Twenty a year of a simple support, please. A motor lead (10 mm) and an encoder lead (7 mm) reach the tilting head of a welding positioner from below. They must be gripped beneath the gearbox, so that their loop clears it.

The leads are held by a bought twin clamp, 53 × 30 mm and 26 high, with a 3 mm cover and one central M8 × 40 screw. The clamp's seat must lie 255 mm below the underside of the head, which is a 25 mm steel plate. The head tilts through 140 degrees, so the leads pull from all sides, though lightly. Assume that someone grabs the end with 500 N. There is weld spatter about.

The clamp needs a firm seat at the end of a 255 mm reach, and the load can come from any side. A round bar is equally stiff all round, so I use 40 mm S355 bar, sawn to 255 mm and welded upright to the head plate. A bent bracket would need more cuts and would be weak one way.

A grab of 500 N gives 500 × 255 = 127,500 N mm at the weld. The bar's section modulus is 6280 mm³, so the stress is 20 N/mm². The diameter is set more by the clamp: 40 mm supports its full 30 mm width and most of its length.

The free end is drilled and tapped M8 on its axis. The screw passes 29 mm of clamp and cover and enters 11 mm; the thread is 14 deep, so the screw clamps before it bottoms.

The part in FreeCAD (millimetres):

```python
"""Lead hanger, drawn upside down: z = 0 is welded to the underside of the head plate, and the clamp's seat is at z = 255."""

import FreeCAD as App
import Part
from FreeCAD import Vector

CLAMP_THREAD = (8, 14, 6.8, 16.5)
POST_D = 40
HANGER_L = 255


def blind_hole(d, depth, core, core_depth):
    """The room of a blind hole from z = 0 down: tapped or reamed to depth, drilled on to core_depth, and the drill's point."""
    thread = Part.makeCylinder(d / 2, depth, Vector(0, 0, -depth))
    drilled = Part.makeCylinder(core / 2, core_depth - depth, Vector(0, 0, -core_depth))
    point = Part.makeCone(0, core / 2, 0.3 * core, Vector(0, 0, -core_depth - 0.3 * core))
    return thread.multiFuse([drilled, point]).removeSplitter()


diameter = POST_D
length = HANGER_L
hole = CLAMP_THREAD

post = Part.makeCylinder(diameter / 2, length)
post = post.cut(blind_hole(*hole).translated(Vector(0, 0, length))).removeSplitter()

result = post
Part.show(result)
```
